- Top cover of a mobile robot's base, over the battery. 200 a year, indoors, in view.
- Datum: middle of the base, on top of the support posts; x sideways, y to the rear, z up, mm.
- Posts: four, 16 across, with M6 threads at x ±190, y ±150.
- A fixed column rises through the deck: x ±167, from y 79 to 256. The deck must come off with the column in place.
- Controls: an emergency stop for a 22 mm panel hole at x −215, y −265, and a 19 mm push button at x −215, y −210. The stop takes panels up to 5 thick.
- Things set down on it must not roll off sideways.
- Load: a 100 N blow on the stop.
- Room: within the base's 600 × 700 outline; the torso comes down to z 108.

The column decides the plan. A closed hole would trap the deck, so the opening runs out through the rear edge: 338 mm wide, from y 77, with 2 mm of gap. After four M6 screws are out, the deck slides off forwards.

It is one laser-cut blank of 3 mm S235 with two bends, painted. The sides turn up into lips 20 mm high over all, which keep things from rolling off and stiffen the long edges. Their top corners are rounded to 10 mm. The deck is 543 mm wide and 640 mm long, with its corners cut off to follow the base.

The stop sits 115 mm ahead of the nearest post. Taking half the deck's width as working, less the screw hole, 100 N × 115 mm / (265 × 3² / 6) = 29 MPa, without counting the lip. The stop's hole is 22.3 mm and the button's 19.5 mm.

The part in CadQuery (millimetres):

```python
"""Deck. Here z counts from the floor: the tops of the posts, the brief's z 0, are at z 318."""

import cadquery as cq

CLEARANCE = {6: 6.6}
BASE_Y = 50
DECK_Z, DECK_T, DECK_W, DECK_L, DECK_LIP, DECK_CORNER = 318, 3, 540, 640, 20, 32
LIP_R = 10
DECK_BUTTONS = [(-215, -265), (-215, -210)]  # stop, brake release
STOP_PANEL_HOLE = 22.3  # IEC 60947-5-1
COLUMN_Y = 174
COLUMN_W = 334
COLUMN_FRONT = -45
BUTTON_HOLE = 19.5


def both(points):
    """A symmetric outline from its half at +x."""
    return [*points, *((-x, y) for x, y in reversed(points))]


def deck_plan():
    x, y = DECK_W / 2 - 8, DECK_L / 2 - DECK_CORNER
    return both([(x - DECK_CORNER, -DECK_L / 2), (x, -y), (DECK_W, -y), (DECK_W, y), (x, y), (x - DECK_CORNER, DECK_L / 2)])


def deck_opening():
    y = COLUMN_Y - BASE_Y
    return both([(COLUMN_W / 2 + 2, y + COLUMN_FRONT - 2), (COLUMN_W / 2 + 2, DECK_L)])


# Sheet with a lip bent up along each side
inside = (
    cq.Workplane("XY", origin=(0, 0, DECK_Z + DECK_T))
    .box(DECK_W - DECK_T, 2 * DECK_L, 2 * DECK_LIP, centered=(True, True, False))
    .edges("|Y and <Z")
    .fillet(DECK_T)
)
plan = cq.Workplane("XY", origin=(0, 0, DECK_Z - 1)).polyline(deck_plan()).close().extrude(31)
deck = (
    cq.Workplane("XY", origin=(0, 0, DECK_Z))
    .box(DECK_W + DECK_T, DECK_L, DECK_LIP, centered=(True, True, False))
    .edges("|Y and <Z")
    .fillet(2 * DECK_T)
    .cut(inside)
    .intersect(plan)
)

# Rounded ends of the lips
deck = deck.edges("|X and >Z").fillet(LIP_R)

# Opening for the column
opening = (
    cq.Workplane("XY", origin=(0, 0, DECK_Z - 1))
    .polyline(deck_opening())
    .close()
    .extrude(6)
    .edges("|Z")
    .fillet(3)
)
deck = deck.cut(opening)

# Holes for the post screws and the buttons
deck = (
    deck.copyWorkplane(cq.Workplane("XY", origin=(0, 0, DECK_Z + DECK_T)))
    .rarray(380, 300, 2, 2)
    .hole(CLEARANCE[6])
)
for spot, d in zip(DECK_BUTTONS, (STOP_PANEL_HOLE, BUTTON_HOLE)):
    deck = deck.pushPoints([spot]).hole(d)

result = deck
```
